This is the adapter between a small robot and its gripper. Datum: the centre of the robot's flange face, z outward, angles from the direction in which the jaws move.

The flange is ISO 9409-1-50-4-M6: four M6 threads on a 50 mm circle, the first at 22.5°, a 31.5 mm recess 6 mm deep, and a 6 mm pin on the same circle at 157.5° that stands out 6 mm.

On the other side, two hexagon posts with 6 mm M3 studs stand at 17.5 mm to each side, at 0° and 180°, and carry the jaw mechanism. A housing with a 79.5 mm bore slips over the plate's rim; M2.5 screws hold it radially at 0°, 90°, 180° and 270°, 4 mm above the flange.

Held level, 0.6 kg grips 93.5 mm out and gives 0.55 N m at the flange. The plate is moving weight, so keep it light. 120 a year.

Nearly every face is round and must be concentric, so the plate is turned from 6061-T6, then drilled and tapped on the mill, with a jig for the rim holes. Anodising protects it against handling and splashes.

A spigot of 31.46 mm, 4 mm long, centres it in the flange's recess. A 6.1 mm hole over the pin sets its angle. The thickness is 7 mm: the pin stands out 6 mm and must not touch anything above, and the posts' 6 mm studs need thread. It also leaves room for M2.5 holes in the rim, 7 mm deep.

The M6 screws are countersunk. Their heads come within a few millimetres of the posts, and flush heads keep the space above free. The rim is 79 mm across, larger than the flange, to fill the housing's bore with 0.25 mm to spare all round. The load of 0.55 N m is small for four M6 screws. A 12 mm bore runs through the middle.

CAD program (build123d, mm):

```python
"""Gripper plate."""

import math
from build123d import *

FLANGE_CIRCLE = 50
FLANGE_RECESS = 31.5
FLANGE_TURN = 22.5
FLANGE_PIN = FLANGE_TURN + 135
GRIP_PLATE, GRIP_RIM_Z, GRIP_RIM_THREAD = (79, 7), 4, 7
GRIP_RIM = {0: 42.5, 90: 42.5, 180: 54, 270: 42.5}  # the housing's reach at each of its screws
GRIP_POST_X = 17.5
TAP_DRILL = {2: 1.6, 2.5: 2.05, 3: 2.5, 4: 3.3, 5: 4.2, 6: 5, 8: 6.8}
PITCH = {2: 0.4, 2.5: 0.45, 3: 0.5, 4: 0.7, 5: 0.8, 6: 1, 8: 1.25}
CLEAR = {2: 2.4, 2.5: 2.9, 3: 3.4, 4: 4.5, 5: 5.5, 6: 6.6, 8: 9}
SUNK_HEAD = 2.24  # ISO 10642
UP = (Align.CENTER, Align.CENTER, Align.MIN)
DOWN = (Align.CENTER, Align.CENTER, Align.MAX)


def polar(radius, angle):
    return radius * math.cos(math.radians(angle)), radius * math.sin(math.radians(angle))


def circle_of(diameter, count, start=0):
    return [polar(diameter / 2, start + 360 * k / count) for k in range(count)]


def corner_arcs(corners):
    """For each corner (x, y[, radius]) of a closed outline: where its round starts and ends, and its centre. A negative radius is a chamfer."""
    arcs = []
    for before, (x, y, *r), after in zip([corners[-1], *corners], corners, [*corners[1:], corners[0]]):
        p, radius = Vector(x, y), r[0] if r else 0
        a, b = (Vector(before[:2]) - p).normalized(), (Vector(after[:2]) - p).normalized()
        half = math.radians(a.get_angle(b)) / 2
        leg = radius / math.tan(half) if radius > 0 else -radius
        arcs.append((p + a * leg, p + b * leg, p + (a + b).normalized() * radius / math.sin(half) if radius > 0 else None))
    return arcs


def outline(corners, plane=Plane.XY):
    """The face inside such an outline, on a plane."""
    arcs, edges = corner_arcs(corners), []
    for (start, end, centre), (onward, *_) in zip(arcs, [*arcs[1:], arcs[0]]):
        if centre is not None:
            edges.append(Edge.make_three_point_arc(start, centre + ((start + end) / 2 - centre).normalized() * (start - centre).length, end))
        elif (end - start).length > 1e-6:
            edges.append(Edge.make_line(start, end))
        if (onward - end).length > 1e-6:
            edges.append(Edge.make_line(end, onward))
    return plane * Face(Wire(edges))


def turned(profile, mode=Mode.ADD):
    """Revolves (radius, z) corners about Z."""
    revolve(outline(profile, Plane.XZ), Axis.Z, mode=mode)


def rounds(spots, diameter, low, high, plane=Plane.XY, mode=Mode.ADD):
    with Locations(*[Location(plane) * Pos(x, y, min(low, high)) for x, y in spots]):
        Cylinder(diameter / 2, abs(high - low), align=UP, mode=mode)


def holes(spots, diameter, low, high, plane=Plane.XY):
    rounds(spots, diameter, low, high, plane, Mode.SUBTRACT)


def sunk_holes(spots, size, depth, plane):
    """Countersunk clearance holes, down from a plane."""
    with Locations(*[Location(plane) * Pos(x, y) for x, y in spots]):
        Cylinder(CLEAR[size] / 2, depth, align=DOWN, mode=Mode.SUBTRACT)
        Cone(size / 2, SUNK_HEAD * size / 2, (SUNK_HEAD - 1) * size / 2, align=DOWN, mode=Mode.SUBTRACT)


def blind_threads(spots, size, depth, plane):
    """Tapped holes, down from a plane, drilled three pitches deeper."""
    holes(spots, size, -depth, 0, plane)
    holes(spots, TAP_DRILL[size], -depth - 3 * PITCH[size], 0, plane)


def level(z, up=1):
    """A level plane with the piece's own x; looking down, its y is reversed."""
    return Plane((0, 0, z), (1, 0, 0), (0, 0, up))


def radial(angle, radius, z):
    return Plane((*polar(radius, angle), z), (0, 0, 1), (*polar(1, angle), 0))


FLANGE_SCREWS, FLANGE_PIN_SPOT = circle_of(FLANGE_CIRCLE, 4, FLANGE_TURN), [polar(FLANGE_CIRCLE / 2, FLANGE_PIN)]
GRIP_PLATE_PROFILE = [(6, -4), (FLANGE_RECESS / 2 - 0.02, -4, -0.5), (FLANGE_RECESS / 2 - 0.02, 0), (GRIP_PLATE[0] / 2, 0, -0.4), (GRIP_PLATE[0] / 2, GRIP_PLATE[1], -0.4), (6, GRIP_PLATE[1])]
GRIP_POSTS = [(s * GRIP_POST_X, 0) for s in (1, -1)]

with BuildPart() as plate:
    turned(GRIP_PLATE_PROFILE)
    sunk_holes(FLANGE_SCREWS, 6, GRIP_PLATE[1], level(GRIP_PLATE[1]))
    holes(FLANGE_PIN_SPOT, 6.1, 0, GRIP_PLATE[1])
    holes(GRIP_POSTS, 3, 0, GRIP_PLATE[1])
    for angle in GRIP_RIM:
        blind_threads([(0, 0)], 2.5, GRIP_RIM_THREAD, radial(angle, GRIP_PLATE[0] / 2, GRIP_RIM_Z))

result = plate.part
```
